This block holds both jaws of an underwater gripper and must lift straight up off the arm by hand. The datum is the arm's front face, on the rack's axis. From it stands a tongue 15 mm high and 10.5 mm long. Its half-width grows from 11.1 mm at 14 degrees to 12.35 mm at 5 mm, then tapers to 10.7 mm. Each flank has an M5 thread 6 mm from the datum. A 10.4 mm rack slides through, reaching 34.4 mm forward. The jaws swing 59 degrees on 5.95 mm pins, 11.6 mm either side and 24.5 mm forward. They are 8.4 mm thick over their bushes, and their teeth reach 10 mm from the pivots. Straight behind the pivots the teeth reach 9.2 mm with the jaws shut, and the jaws' backs 9.0 mm with them fully open. With the jaws driven hard shut each pin brings 1.6 kN, of which 1 kN spreads the pins apart. If one jaw works alone its pin brings 2.6 kN. Sea water; 1,000 yearly.

To lift off a rack, the block must be open below. A channel 12.5 mm wide runs forward from the tongue and leaves a 2 mm bridge above the rack. Alone, that bridge would see 1,000 N x 6.5 mm / 13 mm3 = 500 MPa in bending, about the yield of 7075, so screws pass through the ears on both sides into the tongue's M5 threads and tie the halves together. Their heads also draw the ears onto the flanks and close the pocket's 0.08 mm of play.

I mill it from 7075-T6 and hard anodise it, as the bridge and cheeks need the strength. The size is 37 x 29.5 x 15 mm, flush with the tongue's height.

The jaw slot is 8.6 mm high, which leaves cheeks of 3.2 mm. With one jaw working alone, a pin presses each cheek with 1,300 / (6 x 2.9) = 75 MPa, as the bore's chamfer takes 0.3 mm. The slot's floor stops loose jaws where they fit the rack run fully out, so the head can be lowered without juggling. A shallow pocket in that floor clears the last teeth of the shut jaws.

The model, in CadQuery:

```python
"""Head block."""

import cadquery as cq
from math import radians, tan

M5 = (5, 0.8, 4.2, 5.3)
LEAD_IN = 0.3
DOVETAIL_L = 10.5
DOVETAIL_ROOT = 11.1  # half the tongue's width at the arm's front face
DOVETAIL_ANGLE = 14
DOVETAIL_PLAY = 0.08  # on the flanks, before anodising; the thumbscrews draw it shut, and the pocket's floor bears on the tongue's nose
DOVETAIL_CORNER = 2.1  # left by the cutter
DOVETAIL_MOUTH = 1.5
BLOCK_W = 37
BLOCK_T = 15
BLOCK_REAR_Y = -0.5
BLOCK_FRONT_Y = -30
BLOCK_CORNER = 0.6
JAW_SLOT = 8.6
JAW_SLOT_Y = -15.4  # its floor stops loose jaws where they fit the rack, run fully out
TOOTH_ROOM = (28, 8, 0.4)  # in that floor, for the last teeth of the shut jaws
CHANNEL_W = 12.5  # open below, so that the head lifts off the rack
CHANNEL_TOP = 5.5  # the bridge above it joins the block's two halves
PIVOT_X = 11.6
PIVOT_Y = -24.5
PIVOT_D = 6
THUMB_Y = -6
THUMB_RECESS = (7.6, 0.8)  # for a 5 x 1 mm O-ring under each screw's head; its drag keeps the screw from shaking loose


def mouth(d, z, way):
    """The lead-in of a bore that opens at z and runs on along way."""
    return [(d / 2 + LEAD_IN, z), (d / 2, z + way * LEAD_IN)]


def dovetail_x(depth):
    return DOVETAIL_ROOT + depth * tan(radians(DOVETAIL_ANGLE))


def block_blank():
    """The head block with its dovetail pocket."""
    lip = (dovetail_x(-BLOCK_REAR_Y) + DOVETAIL_PLAY, BLOCK_REAR_Y)
    nook = (dovetail_x(DOVETAIL_L) + DOVETAIL_PLAY, -DOVETAIL_L)
    side = [(BLOCK_W / 2, BLOCK_FRONT_Y), (BLOCK_W / 2, BLOCK_REAR_Y), lip, nook]
    blank = (
        cq.Workplane("XY", origin=(0, 0, -BLOCK_T / 2))
        .polyline(side + [(-x, y) for x, y in side[::-1]])
        .close()
        .extrude(BLOCK_T)
    )
    for (x, y), r in zip(side, (BLOCK_CORNER, BLOCK_CORNER, DOVETAIL_MOUTH, DOVETAIL_CORNER)):
        for way in (1, -1):
            blank = blank.edges(cq.selectors.NearestToPointSelector((way * x, y, 0))).fillet(r)
    return blank


block = (
    block_blank()
    .faces(">Z")
    .workplane(origin=(0, 0, 0))
    .pushPoints([(PIVOT_X, PIVOT_Y), (-PIVOT_X, PIVOT_Y)])
    .hole(PIVOT_D)
    .faces("<Z or >Z")
    .edges()
    .chamfer(LEAD_IN)
)

slot_side = [*mouth(JAW_SLOT, BLOCK_FRONT_Y, 1), (JAW_SLOT / 2, JAW_SLOT_Y)]
jaw_slot = (
    cq.Workplane("ZY")
    .polyline(slot_side + [(-u, v) for u, v in slot_side[::-1]])
    .close()
    .extrude(BLOCK_W, both=True)
)
tooth_room = (
    cq.Workplane("XZ", origin=(0, JAW_SLOT_Y, 0))
    .slot2D(*TOOTH_ROOM[:2])
    .extrude(-TOOTH_ROOM[2])
)
channel = (
    cq.Workplane("XZ", origin=(0, -DOVETAIL_L, 0))
    .center(0, CHANNEL_TOP - BLOCK_T)
    .slot2D(2 * BLOCK_T, CHANNEL_W, 90)
    .extrude(BLOCK_W)
)
block = block.cut(jaw_slot).cut(tooth_room).cut(channel)

thumb_bore = (
    cq.Workplane("YZ", origin=(0, THUMB_Y, 0))
    .circle(M5[3] / 2)
    .extrude(BLOCK_W / 2, both=True)
)
thumb_recess = (
    cq.Workplane("YZ", origin=(BLOCK_W / 2, THUMB_Y, 0))
    .circle(THUMB_RECESS[0] / 2)
    .extrude(-THUMB_RECESS[1])
)
block = block.cut(thumb_bore).cut(thumb_recess).cut(thumb_recess.mirror("YZ"))

result = block
```
